A plastic gear drives a drone's propeller through this shaft. All heights are from the gear's underside, upward.

- Gear: hub 3.5 mm high with a 1.52 mm bore. It must never slip or creep along the shaft.
- Two bronze bushes with 1.5 mm bores, at 5.4 to 8.4 mm and 28.5 to 31.5 mm.
- Propeller: its 1.5 mm bore ends at 38.5 mm. The top 2.3 mm of the bore has a flat side 0.52 mm from the axis. A 1.4 mm set screw comes in from the opposite side at 34.7 mm.
- The propeller pulls upward with 0.7 N, which has to reach the gear, and takes up to 7.6 mN·m at 6,667 rpm.
- Only 0.8 mm is free below the gear, of which 0.3 mm must remain as a gap.
- Dry indoor and outdoor use, with hardly any lubrication.
- 400,000 a year.

The thrust pulls the shaft up through the gear, so a press fit alone would carry it all through the drone's life. A head under the gear carries it positively instead: 2.4 mm across and 0.5 mm thick, which leaves the 0.3 mm gap. At this volume the head is cold formed on stainless wire, with almost no waste. 420 steel can then be hardened for the bushes.

Above the head, a knurl 1.6 mm across and 3.5 mm long bites into the gear's bore, by 0.08 mm on the diameter, and carries the torque. The rest is ground to 1.46 mm, so it runs with 0.04 mm of play.

Two flats serve the propeller. The upper one, 2.4 mm long, drives it and lets it seat only one way round. The other, 2.2 mm long on the opposite side, takes the set screw. There a 1.18 mm circle of steel remains, and even that alone sees only 16 × 7.6 / (π × 1.18³) = 24 MPa.

CAD program (CadQuery, mm):

```python
"""Rotor shaft."""

import cadquery as cq

GEAR_Z = 8.5
GEAR_HUB = (4, 3.5)
SHAFT_D, SHAFT_PLAY, SHAFT_LENGTH, SHAFT_CHAMFER, FLAT_DEPTH, FLAT_WIDTH, KNURL_D = 1.5, 0.04, 38.5, 0.3, 0.3, 2.2, 1.6
SHAFT_HEAD, KEY_FLAT, KEY_LENGTH = (2.4, 0.5), 0.5, 2.4  # the key: a flat at the top end, so far from the axis and so long
SET_SCREW_Z = 43.2


def key_flat(z):
    """What the flat takes off the shaft's top end, which lies at z."""
    return (
        cq.Workplane("XY", origin=(0, -SHAFT_D, z - KEY_LENGTH))
        .box(2 * SHAFT_D, SHAFT_D - KEY_FLAT, KEY_LENGTH + 1, centered=(True, False, False))
    )


def make_rotor_shaft():
    """The gear is pressed over its knurl onto its head. Hardened, and ground where it runs; a flat at the top drives the propeller and finds the notch for its screw."""
    shaft = (
        cq.Workplane("XY", origin=(0, 0, -SHAFT_HEAD[1]))
        .circle(SHAFT_HEAD[0] / 2)
        .extrude(SHAFT_HEAD[1])
        .faces(">Z")
        .workplane()
        .circle(KNURL_D / 2)
        .extrude(GEAR_HUB[1])
        .faces(">Z")
        .workplane()
        .circle((SHAFT_D - SHAFT_PLAY) / 2)
        .extrude(SHAFT_LENGTH - GEAR_HUB[1])
        .faces(">Z")
        .edges()
        .chamfer(SHAFT_CHAMFER)
    )
    notch = (
        cq.Workplane("XY", origin=(0, SHAFT_D / 2 - FLAT_DEPTH, SET_SCREW_Z - GEAR_Z))
        .box(2 * SHAFT_D, SHAFT_D, FLAT_WIDTH, centered=(True, False, True))
    )
    return shaft.cut(notch).cut(key_flat(SHAFT_LENGTH))


result = make_rotor_shaft()
```
